Customers bolt their own wafer hands to this part and swap them over the years. It turns with the wrist and passes vacuum at -0.8 bar to the hand. z = 0 is the top of the wrist's bearing, sizes in mm.

- Hand: face at z 12, 63.5 across, pilot 16 by 3 high with the vacuum through it; four 6-32 UNC on a 50.8 circle from 0 degrees, a 4 mm pin on the same circle at 22.5.
- Below: a pulley with a 63.5 recess, M3 threads on a 50.8 circle at 45 degrees. Press the bearing's outer ring, 41 across, and stay off it inside 36.
- In the middle, standing still: a nut 35 across up to z 4, its 25 mm thread up to z 4.5, and a 9.9 spigot up to z 10 whose O-ring, at z 7.7, seals in a bore of 10.
- The pulley's teeth end at z 8; keep the belt from climbing off them.
- Encoder ring, 63.5 × 80 × 2, underside at z 9.5.
- Forearm wall at 43 radius.
- 150 N, 4.2 N m; 300 a year.

Hands come and go, so the threads and the pilot should outlast many changes. That speaks for 303 stainless, which also gives the O-ring a smooth bore that doesn't corrode. It is turned from bar in two chuckings.

The body, 63.46 mm across, centres in the pulley. Its lower rim presses on the bearing's outer ring from 36.5 mm outward, and a recess 5 mm deep clears the nut and its thread. Above that remains a 7 mm web with the 10 mm sealing bore, which runs on through the pilot to the hand.

One brim, 83 mm across and 1.3 thick, does two jobs. Its underside lies 0.2 mm above the teeth and keeps the belt down; its top carries the encoder ring, which ends 0.5 mm below the hand's face.

The four M3 screws are countersunk, so the hand sits flat on them. They alternate with the hand's 6-32 threads, which are 7 mm deep in the thick rim.

The part in build123d (millimetres):

```python
"""Wrist flange."""

from dataclasses import dataclass
from math import cos, hypot, radians, sin, tan
from build123d import *

PILOT = 0.04
WRIST_LIP = 36.5
SEAL_BORE = 10
WRIST_PULLEY_FLANGE = 83
BRIM = (8.2, 9.5)
TOOL_FACE, TOOL_PCD, TOOL_T = 63.5, 50.8, 12
TOOL_RECESS, TOOL_PILOT, TOOL_PILOT_H, TOOL_PIN, TOOL_PIN_ANGLE = 5, 16, 3, (4, 7), 22.5
THREAD = {2.5: (0.45, 2.05, 2.9), 2.845: (0.635, 2.3, 3.2), 3: (0.5, 2.5, 3.4), 3.505: (0.794, 2.7, 3.8), 4: (0.7, 3.3, 4.5), 5: (0.8, 4.2, 5.5),
          6: (1, 5, 6.6), 8: (1.25, 6.8, 9), 12: (1.5, 10.5, 12.5), 16: (1.5, 14.5, 17)}
COUNTERBORE = {3: 6.5, 4: 8, 5: 9.5, 6: 11, 8: 14}
DRILL_POINT = 118
DOWN = (0, 0, -1)


def polar(r, angle, x=0, y=0):
    return x + r * cos(radians(angle)), y + r * sin(radians(angle))


def circle_of(count, pcd, start=0, x=0, y=0):
    return [polar(pcd / 2, start + 360 * k / count, x, y) for k in range(count)]


def top(spots, z):
    return [((x, y, z), DOWN) for x, y in spots]


@dataclass(frozen=True)
class Holes:
    """Like holes: where each enters and which way, the drill and its depth, and what follows it."""
    name: str
    at: list
    d: float
    depth: float
    through: bool = True
    tap: float = 0
    thread: float = 0
    ream: bool = False
    sink: float = 0
    bore: tuple = (0, 0)
    seat: bool = False


def clearance(name, size, at, depth, sink=False, head=0):
    return Holes(name, at, THREAD[size][2], depth, sink=2.24 * size * sink, bore=(COUNTERBORE[size], head) if head else (0, 0))


def tapped(name, size, at, depth, through=False):
    pitch, core, _ = THREAD[size]
    return Holes(name, at, core, depth + (0 if through else 3 * pitch), through, size, depth)


def reamed(name, d, at, depth, through=False):
    return Holes(name, at, d, depth, through, ream=True)


def chamfered(profile):
    """The corners (diameter, z) of a turned outline; a third number breaks that corner."""
    out = []
    for before, here, after in zip([profile[-1], *profile], profile, [*profile[1:], profile[0]]):
        for d, z, *_ in (before, after) if len(here) > 2 else (here,):
            share = here[2] / hypot((d - here[0]) / 2, z - here[1]) if len(here) > 2 else 0
            out.append((here[0] + (d - here[0]) * share, here[1] + (z - here[1]) * share))
    return out


def half_section(profile):
    with BuildSketch(Plane.XZ) as section:
        with BuildLine():
            Polyline(*[(d / 2, z) for d, z in chamfered(profile)], close=True)
        make_face()
    return section.sketch


def mouths(holes):
    return [Plane(at, z_dir=-Vector(way)).location for at, way in holes.at]


def drill(*sets):
    """Cuts each set of holes into the part that is being built."""
    for h in sets:
        d, depth = (h.tap if h.tap and h.through else h.d), h.depth + 0.4 * h.through
        point = 0 if h.through or h.seat else h.d / 2 / tan(radians(DRILL_POINT / 2))
        mouth = [(d, 0.4)]
        if h.tap and not h.through:
            mouth = [(h.tap, 0.4), (h.tap, -h.thread), (d, -h.thread)]
        if h.sink:
            mouth = [(h.sink, 0.4), (h.sink, 0), (d, (d - h.sink) / 2)]
        if h.bore[0]:
            mouth = [(h.bore[0], 0.4), (h.bore[0], -h.bore[1]), (d, -h.bore[1])]
        outline = Wire.make_polygon([(r / 2, 0, z) for r, z in [(0, 0.4), *mouth, (d, -depth), (0, -depth - point)]])
        with Locations(*mouths(h)):
            add(Solid.revolve(Face(outline), 360, Axis.Z), mode=Mode.SUBTRACT)


def turned(profile, *holes):
    with BuildPart() as part:
        revolve(half_section(profile), Axis.Z)
        drill(*holes)
    return part.part


FLANGE_SPOTS = circle_of(4, TOOL_PCD, 45)
WRIST_FLANGE = [(WRIST_LIP, 0), (TOOL_FACE - PILOT, 0, 0.3), (TOOL_FACE - PILOT, BRIM[0]), (WRIST_PULLEY_FLANGE, BRIM[0], 0.5), (WRIST_PULLEY_FLANGE, BRIM[1]), (TOOL_FACE - PILOT, BRIM[1]),
                (TOOL_FACE - PILOT, TOOL_T, 0.3), (TOOL_PILOT - PILOT, TOOL_T), (TOOL_PILOT - PILOT, TOOL_T + TOOL_PILOT_H, 0.5),
                (SEAL_BORE, TOOL_T + TOOL_PILOT_H), (SEAL_BORE, TOOL_RECESS, 0.7), (WRIST_LIP, TOOL_RECESS)]
FLANGE_HOLES = clearance("pulley screws", 3, top(FLANGE_SPOTS, TOOL_T), TOOL_T, sink=True)
TOOL_HOLES = tapped("hand screws, 6-32 UNC", 3.505, top(circle_of(4, TOOL_PCD), TOOL_T), 7)
TOOL_PIN_HOLE = reamed("locating pin of the hand", TOOL_PIN[0], top([polar(TOOL_PCD / 2, TOOL_PIN_ANGLE)], TOOL_T), TOOL_PIN[1])

result = turned(WRIST_FLANGE, FLANGE_HOLES, TOOL_HOLES, TOOL_PIN_HOLE)
```
